Three white lamps inside a drone's hollow arm must be seen from below at dusk, through a window that this part closes. It also steadies the lamp strip and the motor's wires. Datum: u from the rotor axis along the arm, v across it, z = 0 at the arm's seam.

- Window: u = 13.9 to 67, half width 3.7 mm growing to 7.15 mm, corners R1.5.
- The arm's underside is a V that rises 0.8 mm per mm of v. Its keel is at z = -7.8 at the outer end of the window and -11.2 at the inner end. Wall 1.3 mm.
- Lamp strip: 7 x 0.8 mm, lower face at z = -2.2, 1.7 mm holes at u = 31 and 45, lamps at u = 22.5, 36.5 and 50.5.
- Three 1.2 mm wires run side by side at z = -0.2. Near the inner end two 0.7 mm wires join them, one on each side.
- Ribs of the cover come down to z = 2.
- Rotor vibration up to 222 Hz; outdoors, 0 to 40 °C.
- 60,000 a year.

Clear polycarbonate suits a part that must pass light and survive knocks under an arm. Injection moulding puts the pane, posts and wire grips into one piece.

The pane follows the V and lies flush with the arm's skin, with 0.1 mm of gap round it. Behind the wall a flange 1 mm thick reaches 1 mm past the window. It gives a bonding face and keeps the lens from falling out. Diamond-shaped hollows 0.35 mm deep in the outer face spread the light of the three lamps.

Two posts end at z = -2.2 and carry 1.6 mm pegs for the strip's holes, which holds the strip 3 to 5 mm above the inside of the pane's keel at the lamps. The pegs have 0.1 mm of play in the holes and only locate the strip; glue on the posts keeps it down against the rotors' vibration. At u = 16.9 and 64, pairs of prongs grip the wires. The gaps are 3.5 mm for 3.6 mm of wire and 4.9 mm for 5.0 mm, so the wires sit tight at both places. The prongs stop at z = 1.2, below the cover's ribs.

CAD program (CadQuery, mm):

```python
"""Front lens."""

import math
import cadquery as cq

WALL = 1.3
DRAFT = 0.6
PIN_DRAFT = 0.8
CORNER = 0.6
BAND = 2
ARM_HALF, ARM_TAPER, KEEL_SLOPE = 6.1, 0.08, 0.8
FRONT = dict(angle=29.3, length=78, notch=56, lens_end=67, lamps=3)
RIB = 1
LENS_START, LENS_HALF, LENS_TAPER, LENS_CORNER, LENS_FLANGE = 13.9, 3.7, 0.065, 1.5, 1
DIAMOND_PITCH, DIAMOND, DIAMOND_DEPTH = 3, 2.5, 0.35
STRIP_THICK = 0.8
STRIP_Z = -2.2
STRIP_PEGS = (31, 45)
PEG_D = 1.6
PHASE_D = 1.2
CORE_D = 0.7
WIRE_PINCH = 0.1
FORK_INSET = 3
FORK_TOP = 1.2
SLOPE, PIN_SLOPE = (math.tan(math.radians(angle)) for angle in (DRAFT, PIN_DRAFT))
KEEL_SECANT = math.hypot(1, KEEL_SLOPE)


def closed(half):
    """A whole outline from its right half."""
    return [*half, *((-x, y) for x, y in reversed(half) if x)]


def pin(d, root, tip, at=(0, 0)):
    """A boss, d across at its tip and drafted toward its root."""
    return cq.Solid.makeCone(d / 2 + PIN_SLOPE * (tip - root), d / 2, tip - root, cq.Vector(*at, root))


def rod(d, low, high, at=(0, 0)):
    return cq.Workplane("XY", origin=(*at, low)).circle(d / 2).extrude(high - low)


def rib(x0, x1, y0, y1, root, tip, slope=SLOPE):
    """A wall of that plan at its tip, drafted toward its root."""
    e = slope * (tip - root)
    return (
        cq.Workplane("XY", origin=((x0 + x1) / 2, (y0 + y1) / 2, root))
        .rect(x1 - x0 + 2 * e, y1 - y0 + 2 * e)
        .workplane(offset=tip - root)
        .rect(x1 - x0, y1 - y0)
        .loft(ruled=True)
    )


def arm_half(u):
    return ARM_HALF + ARM_TAPER * u


def keel_z(u, inset=0):
    return -BAND - KEEL_SLOPE * arm_half(u) + KEEL_SECANT * inset


def keel(inset, start=8, end=90, half=16):
    """All that lies over an arm's V, inset from its skin."""
    near, far = (
        closed([(0, keel_z(u, inset)), (half, keel_z(u, inset) + KEEL_SLOPE * half), (half, 20)])
        for u in (start, end)
    )
    return (
        cq.Workplane("YZ", origin=(start, 0, 0))
        .polyline(near).close()
        .workplane(offset=end - start)
        .polyline(far).close()
        .loft(ruled=True)
    )


def lens_outline(kind, grow):
    ends = [(u, LENS_HALF + LENS_TAPER * (u - LENS_START) + grow) for u in (LENS_START - grow, kind["lens_end"] + grow)]
    corners = [*((u, -v) for u, v in ends), *reversed(ends)]
    return cq.Sketch().polygon([*corners, corners[0]]).vertices().fillet(LENS_CORNER + grow).reset()


def forks(kind):
    """Place and gap of an arm's two wire forks; the inner one also takes the light's pair."""
    return (LENS_START + FORK_INSET, 3 * PHASE_D - WIRE_PINCH), (kind["lens_end"] - FORK_INSET, 3 * PHASE_D + 2 * CORE_D - WIRE_PINCH)


kind = FRONT

base = cq.Workplane("XY", origin=(0, 0, -16))
pane = base.placeSketch(lens_outline(kind, -0.1)).extrude(16, combine=False).intersect(keel(0))
flange = base.placeSketch(lens_outline(kind, LENS_FLANGE)).extrude(16, combine=False)
seat = keel(WALL + 0.02).edges("<Z").fillet(CORNER)
pane = pane.union(flange.intersect(seat)).cut(keel(WALL + LENS_FLANGE + 0.02))

for u in STRIP_PEGS:  # posts for the light strip
    pane = pane.union(pin(2.8, keel_z(u, WALL + LENS_FLANGE), STRIP_Z, (u, 0)))
    pane = pane.union(rod(PEG_D, STRIP_Z, STRIP_Z + STRIP_THICK + 0.4, (u, 0)))

for u, gap in forks(kind):
    prong = rib(u - 1, u + 1, gap / 2, gap / 2 + RIB, -12, FORK_TOP).intersect(keel(WALL + LENS_FLANGE / 2))
    pane = pane.union(prong).union(prong.mirror("XZ"))

# Diamond facets spread the light
corners = [(DIAMOND / 2, 0), (0, DIAMOND / 2), (-DIAMOND / 2, 0), (0, -DIAMOND / 2)]
rim = [cq.Vector(x * 1.1, y * 1.1, -0.1 * DIAMOND_DEPTH) for x, y in corners]
apex = cq.Vector(0, 0, DIAMOND_DEPTH)
outlines = [rim[::-1], *([rim[i - 1], rim[i], apex] for i in range(4))]
facet = cq.Solid.makeSolid(
    cq.Shell.makeShell([cq.Face.makeFromWires(cq.Wire.makePolygon(points, close=True)) for points in outlines])
)
along = cq.Vector(1, 0, -KEEL_SLOPE * ARM_TAPER)
skin = cq.Plane(origin=(0, 0, keel_z(0)), xDir=along, normal=along.cross(cq.Vector(0, 1, KEEL_SLOPE)))
spots = [(i * DIAMOND_PITCH / 2, j * DIAMOND_PITCH / 2) for i in range(60) for j in range(1, 8) if (i + j) % 2]


def on_lens(spot):
    p = skin.toWorldCoords(spot)
    return LENS_START + 1.6 < p.x < kind["lens_end"] - 1.6 and p.y + 1.2 < LENS_HALF + LENS_TAPER * (p.x - LENS_START)


spots = [s for s in spots if on_lens(s)]
facets = cq.Compound.makeCompound(
    cq.Workplane(skin).pushPoints(spots).eachpoint(lambda loc: facet.moved(loc), True).vals()
)
pane = pane.cut(facets).cut(facets.mirror("XZ"))

result = pane
```
